Two thin deck plates form the hub of a camera drone, and posts hold them apart between the hinge brackets. One post design must serve all eleven places.

- Distance between the plates: 34 mm.
- M2.5 screws come through 2.9 mm holes in both plates. They reach in 4.4 mm from above and up to 6.8 mm from below, where some also carry a tray or a leg.
- Worst load: in a hard landing the leg pries on two posts and pulls each with about 78 N.
- Electronics and wires lie close by, so a slim post is wanted.
- Outdoor use. 11,000 a year.

This is a length of bright 6061-T6 bar, 5.5 mm across and faced to 34 mm, black anodised against weather. The diameter comes from the plate holes: inside its 0.3 mm chamfer, the end still bears on a ring 1 mm wide round a 2.9 mm hole.

A 2.05 mm tapping drill goes right through, and both ends are threaded 7.5 mm deep. That takes the longest screw, at 6.8 mm. Equal ends mean the post cannot go in the wrong way up.

Strength is ample. At the thread the section is π/4 × (5.5² − 2.5²) = 18.8 mm², so 78 N gives about 4 MPa.

The model, in CadQuery:

```python
"""Hub post."""

import cadquery as cq

SCREW = 2.5
TAP_DRILL = 2.05
GAP = 34
POST_D, POST_THREAD, ROD_CHAMFER = 5.5, 7.5, 0.3
d = POST_D
length = GAP
thread = POST_THREAD

rod = (
    cq.Workplane("XY")
    .circle(d / 2)
    .extrude(length)
    .faces("|Z")
    .edges()
    .chamfer(ROD_CHAMFER)
    .faces(">Z")
    .workplane()
    .hole(TAP_DRILL)
    .faces(">Z")
    .workplane()
    .hole(SCREW, thread)
    .faces("<Z")
    .workplane()
    .hole(SCREW, thread)
)

result = rod
```
